Front half of the case of an SOS pendant, worn indoors on a neck cord. In mm: X from the centreline, Y up from the lower edge, Z outward from the seam.

- Seam outline 32 x 50, half-round top, lower corners R4. The rear half's lip, 1.2 inside it, stands 1.6 into this half. At the top the lip leaves the outline and passes below the cord opening, its outer face on an R15 arc about (0, 59.4).
- Cord opening in the rear half: oval, 7.4 x 3, at (0, 46.9). This half takes 20 N upward there.
- Two thread-forming screws 2 x 8 reach Z 5.6 at (0, 8.2) and (0, 37.8).
- Board face at Z 0, 1 thick, with 1.7 holes at (±7.5, 41.5).
- Button: 10.2 cap at (0, 24.5), top at Z 7. Its flange, 1.2 thick, widens from 11.6 at Y 18.7 to 20.2 at Y 33.7; its two eyes, bore 1.65, lie over the 1.7 holes; flange and eyes have their fronts at Z 4.5. A forearm of 50 radius mustn't work it; it clicks after 0.6.
- Light pipe at (0, 15.7): 3.34 shank from Z 2.3 to 4.3, 5.3 foot below, end at Z 6.4.
- Depth at most 8; 50,000 a year.

Everything here opens along Z, so a two-plate mould without slides makes it, in ABS. I take 7.2 mm of depth and a 1.6 mm face.

The button lies in a recess 0.8 mm deep and, with its rounded edge, 15 mm across. A forearm, taken at its worst as a ball, bulges in 7.5² / 100 = 0.56 mm, which moves the cap 0.36 mm, short of the click. Behind the recess the wall steps inward to stay 1.6 mm thick.

Bosses of 4.4 mm with 1.6 mm pilots take the screws and, with two corner ribs, support the board. Two 1.5 mm pegs carry the button's eyes against shoulders at Z 4.5 and go on through the board. The pipe's hole is 3.3 mm, a 0.04 mm press fit. A rebate leaves the lip 0.15 mm a side.

At the top a scoop thins the case round the cord slot. The bar left above it is 1.6 mm high: 20 N x 7.4 / 8 over about 0.7 mm³ is 26 MPa.

The part in FreeCAD (millimetres):

```python
"""Front shell."""

import math

import FreeCAD as App
import Part
from FreeCAD import Vector

WIDTH, HEIGHT, CORNER_R, EDGE_R = 32, 50, 4, 3.5
HALF, WALL, SIDE, RIB = 7.2, 1.6, 2.2, 1  # depth of a shell, face wall, side wall and ribs
CEILING = HALF - WALL
SIDE_DRAFT, DRAFT, ROOT_R = 2, 1, 0.4
LIP, LIP_H, LIP_PLAY, REBATE_H = 1, 1.6, 0.15, 1.8
SCOOP_Y, SCOOP_R, SCOOP_BLEND = 59.4, 16, 0.8
SCOOP_FLOOR_R, TAB = 9, 2  # the scoop's floor and its height over the seam
SLOT_Y, SLOT_W, SLOT_H, SLOT_BLEND = 46.9, 7.4, 3, 0.4
BUTTON_Y, BUTTON_HOLE, BUTTON_RECESS = 24.5, 10.6, 14.4
LAMP_Y, LAMP_HOLE, LAMP_RECESS = 15.7, 3.3, 6.7
RECESS, RECESS_SLOPE, RECESS_NECK_R, RECESS_BLEND = 0.8, 30, 0.6, 0.5  # depth and slope
SEAT = CEILING - RECESS  # the back of the wall behind the recess
FLANGE_T = 1.2
FLANGE_PLAY = 0.3  # the cap can ride up on a tall switch without pressing it
FLANGE_Z = SEAT - FLANGE_PLAY - FLANGE_T
FOOT_H = 2.3
PIPE_SLEEVE_D = 5.3
GRIP_H = 2
SCREWS = [(0, 8.2), (0, 37.8)]
BOSS_D = 4.4
PILOT_D = 1.6
PILOT_L = 6.1
BOARD_T = 1
PEG_X = 7.5
PEG_Y = 41.5
PEG_D = 1.5
PEGS = [(-PEG_X, PEG_Y), (PEG_X, PEG_Y)]
RESTS, REST_L = [(-9, 4.4), (9, 4.4)], 3  # ribs under the board's lower corners


def line(a, b):
    return Part.LineSegment(Vector(*a), Vector(*b)).toShape()


def arc(a, b, c):
    return Part.Arc(Vector(*a), Vector(*b), Vector(*c)).toShape()


def sides(inset):
    """The case's straight sides and rounded lower corners, from left to right."""
    r, arch_y = WIDTH / 2 - inset, HEIGHT - WIDTH / 2
    corner = CORNER_R - inset
    x, y = r - corner, inset + corner  # centre of the right corner
    d = corner * math.sqrt(0.5)
    return [
        line((-r, arch_y), (-r, y)),
        arc((-r, y), (-x - d, y - d), (-x, inset)),
        line((-x, inset), (x, inset)),
        arc((x, inset), (x + d, y - d), (r, y)),
        line((r, y), (r, arch_y)),
    ]


def outline(inset=0):
    """The case's arch, drawn in by inset."""
    r, arch_y = WIDTH / 2 - inset, HEIGHT - WIDTH / 2
    return Part.Wire(sides(inset) + [arc((r, arch_y), (0, arch_y + r), (-r, arch_y))])


def room_outline(grow=0):
    """The inside of the walls, which pass under the scoop, grown by grow."""
    inset = SIDE - grow
    r, arch_y = WIDTH / 2 - inset, HEIGHT - WIDTH / 2
    scoop, blend = SCOOP_R - grow, CORNER_R - inset
    gap, to_arch, to_scoop = SCOOP_Y - arch_y, r - blend, scoop + blend
    # centre of the upper corner's arc, seen from the arch
    rise = (gap**2 + to_arch**2 - to_scoop**2) / (2 * gap)
    x = math.sqrt(to_arch**2 - rise**2)
    centre = Vector(x, arch_y + rise, 0)
    to_wall = Vector(x, rise, 0).normalize()
    to_top = Vector(-x, gap - rise, 0).normalize()

    start = Vector(r, arch_y, 0)
    bend = Vector(0, arch_y, 0) + (Vector(1, 0, 0) + to_wall).normalize() * r
    wall_end = centre + to_wall * blend
    corner = centre + (to_wall + to_top).normalize() * blend
    scoop_end = centre + to_top * blend

    def flip(p):
        return Vector(-p.x, p.y, 0)

    return Part.Wire(
        sides(inset)
        + [
            arc(start, bend, wall_end),
            arc(wall_end, corner, scoop_end),
            arc(scoop_end, (0, SCOOP_Y - scoop), flip(scoop_end)),
            arc(flip(scoop_end), flip(corner), flip(wall_end)),
            arc(flip(wall_end), flip(bend), flip(start)),
        ]
    )


def keyhole(inset=0):
    """The button's and the lamp's circles, joined by a rounded neck, drawn in by inset."""
    button, lamp, gap = BUTTON_RECESS / 2 - inset, LAMP_RECESS / 2 - inset, BUTTON_Y - LAMP_Y
    neck = RECESS_NECK_R + inset
    to_button, to_lamp = button + neck, lamp + neck
    # centre of the neck's arc, seen from the lamp
    rise = (gap**2 + to_lamp**2 - to_button**2) / (2 * gap)
    x = math.sqrt(to_lamp**2 - rise**2)
    neck_x, neck_y = x - neck, LAMP_Y + rise
    low_x, low_y = x * lamp / to_lamp, LAMP_Y + rise * lamp / to_lamp
    high_x, high_y = x * button / to_button, BUTTON_Y - (gap - rise) * button / to_button
    return Part.Wire(
        [
            arc((-low_x, low_y), (0, LAMP_Y - lamp), (low_x, low_y)),
            arc((low_x, low_y), (neck_x, neck_y), (high_x, high_y)),
            arc((high_x, high_y), (0, BUTTON_Y + button), (-high_x, high_y)),
            arc((-high_x, high_y), (-neck_x, neck_y), (-low_x, low_y)),
        ]
    )


def drafted(profile, root, tip, angle=DRAFT):
    """A profile, taken from height root to height tip with its sides leaning in."""
    lean = abs(tip - root) * math.tan(math.radians(angle))
    bottom = profile(0).translated(Vector(0, 0, root))
    top = profile(lean).translated(Vector(0, 0, tip))
    return Part.makeLoft([bottom, top], True, True)


def discs(d, places, root, tip, angle=DRAFT):
    height = abs(tip - root)
    tip_r = d / 2 - height * math.tan(math.radians(angle))
    direction = Vector(0, 0, tip - root)
    return [Part.makeCone(d / 2, tip_r, height, Vector(x, y, root), direction) for x, y in places]


def rib(x, y, width, length, root, tip):
    """An upright rib, centred on x and y."""

    def rectangle(inset):
        w, h = width / 2 - inset, length / 2 - inset
        corners = [(-w, -h), (w, -h), (w, h), (-w, h), (-w, -h)]
        return Part.makePolygon([Vector(x + dx, y + dy, 0) for dx, dy in corners])

    return drafted(rectangle, root, tip, DRAFT / 2)


def tie_ribs():
    """A rib from each screw's boss to the end wall beside it."""
    return [
        rib(x, (y + wall) / 2, RIB, abs(y - wall), CEILING, CEILING / 2)
        for (x, y), wall in zip(SCREWS, (SIDE, SCOOP_Y - SCOOP_R))
    ]


def level(shape, z):
    """Whether all corners of a face or an edge lie at height z."""
    return all(abs(v.Z - z) < 0.001 for v in shape.Vertexes)


def edges_in(shape, box):
    return [e for e in shape.Edges if all(box.isInside(v.Point) for v in e.Vertexes)]


def roots(shell):
    """The edges round all that stands on the inside of a shell's face."""
    ceiling = next(
        f for f in shell.Faces if isinstance(f.Surface, Part.Plane) and level(f, CEILING)
    )
    outer = ceiling.OuterWire
    return [edge for wire in ceiling.Wires if not wire.isSame(outer) for edge in wire.Edges]


def half_case():
    """The solid outer form that both shells share."""
    rise, run = HALF - TAB, SCOOP_R - SCOOP_FLOOR_R
    half_turn = math.atan2(rise, run)
    bend_r = (rise**2 + run**2) / (2 * rise)
    floor_end = (0, SCOOP_Y + SCOOP_FLOOR_R, TAB)
    bend = (
        0,
        floor_end[1] + bend_r * math.sin(half_turn),
        TAB + bend_r * (1 - math.cos(half_turn)),
    )
    rim = (0, SCOOP_Y + SCOOP_R, HALF)
    over = (0, rim[1] + math.cos(2 * half_turn), HALF + math.sin(2 * half_turn))
    scoop_profile = Part.Wire(
        [
            line((0, SCOOP_Y, TAB), floor_end),
            arc(floor_end, bend, rim),
            line(rim, over),
            line(over, (0, SCOOP_Y, HALF + 1)),
            line((0, SCOOP_Y, HALF + 1), (0, SCOOP_Y, TAB)),
        ]
    )
    scoop = Part.Face(scoop_profile).revolve(Vector(0, SCOOP_Y, 0), Vector(0, 0, 1), 360)

    lean = HALF * math.tan(math.radians(DRAFT))
    slot_bottom = Part.Ellipse(Vector(0, SLOT_Y, 0), SLOT_W / 2, SLOT_H / 2)
    slot_top = Part.Ellipse(Vector(0, SLOT_Y, HALF), SLOT_W / 2 + lean, SLOT_H / 2 + lean)
    slot = Part.makeLoft(
        [Part.Wire(slot_bottom.toShape()), Part.Wire(slot_top.toShape())], True, True
    )
    slot_rim = App.BoundBox(
        -SLOT_W / 2 - SLOT_BLEND,
        SLOT_Y - SLOT_H / 2 - SLOT_BLEND,
        TAB,
        SLOT_W / 2 + SLOT_BLEND,
        SLOT_Y + SLOT_H / 2 + SLOT_BLEND,
        HALF,
    )

    case = drafted(outline, 0, HALF, SIDE_DRAFT)
    case = case.makeFillet(EDGE_R, [e for e in case.Edges if level(e, HALF)])
    case = case.cut(scoop).removeSplitter()
    scoop_face = min(
        (f for f in case.Faces if isinstance(f.Surface, Part.Toroid)),
        key=lambda f: f.CenterOfMass.distanceToPoint(Vector(0, SLOT_Y, TAB)),
    )
    case = case.makeFillet(SCOOP_BLEND, scoop_face.Edges)
    case = case.cut(slot).removeSplitter()
    return case.makeFillet(SLOT_BLEND, edges_in(case, slot_rim))


def room():
    space = drafted(lambda inset: room_outline(-inset), -LIP_H, CEILING, SIDE_DRAFT)
    return space.makeFillet(WALL, [e for e in space.Edges if level(e, CEILING)])


# the button's eyes sit on them
shoulders = [rib(x, y, RIB, REST_L, HALF - WALL / 2, FLANGE_Z + FLANGE_T) for x, y in PEGS]
rests = [rib(x, y, REST_L, RIB, CEILING, 0) for x, y in RESTS]

# the recess, rounded at its rim and round its floor
recess_box = App.BoundBox(
    -WIDTH / 4,
    LAMP_Y - LAMP_RECESS,
    HALF - 1.5 * RECESS,
    WIDTH / 4,
    BUTTON_Y + BUTTON_RECESS,
    HALF + RECESS,
)
shell = half_case().cut(drafted(keyhole, HALF, HALF - RECESS, RECESS_SLOPE)).removeSplitter()
recess_edges = [
    e
    for e in edges_in(shell, recess_box)
    if abs(e.Vertexes[0].Z - e.Vertexes[-1].Z) < RECESS / 2
]
shell = shell.makeFillet(RECESS_BLEND, recess_edges)

rebate = drafted(lambda inset: room_outline(LIP + LIP_PLAY - inset), 0, REBATE_H)  # for the lip
shell = shell.cut(room()).cut(rebate)
shell = shell.fuse(
    discs(BOSS_D, SCREWS, CEILING, 0) + discs(PEG_D, PEGS, CEILING, -BOARD_T, DRAFT / 2)
).removeSplitter()
shell = shell.makeFillet(ROOT_R, roots(shell))

additions = (
    tie_ribs()
    + shoulders
    + rests
    + [drafted(keyhole, CEILING, SEAT, RECESS_SLOPE)]  # keeps the wall even behind the recess
    + discs(PIPE_SLEEVE_D, [(0, LAMP_Y)], SEAT, FOOT_H, DRAFT / 2)
)
for addition in additions:
    shell = shell.fuse(addition).removeSplitter()

holes = (
    [Part.makeCylinder(PILOT_D / 2, PILOT_L, Vector(x, y, 0)) for x, y in SCREWS]
    + discs(BUTTON_HOLE, [(0, BUTTON_Y)], SEAT, HALF)
    + [Part.makeCylinder(LAMP_HOLE / 2, FOOT_H + GRIP_H, Vector(0, LAMP_Y, 0))]
    + discs(LAMP_HOLE, [(0, LAMP_Y)], FOOT_H + GRIP_H, HALF)
)
for hole in holes:
    shell = shell.cut(hole)

result = shell.removeSplitter()
Part.show(result)
```
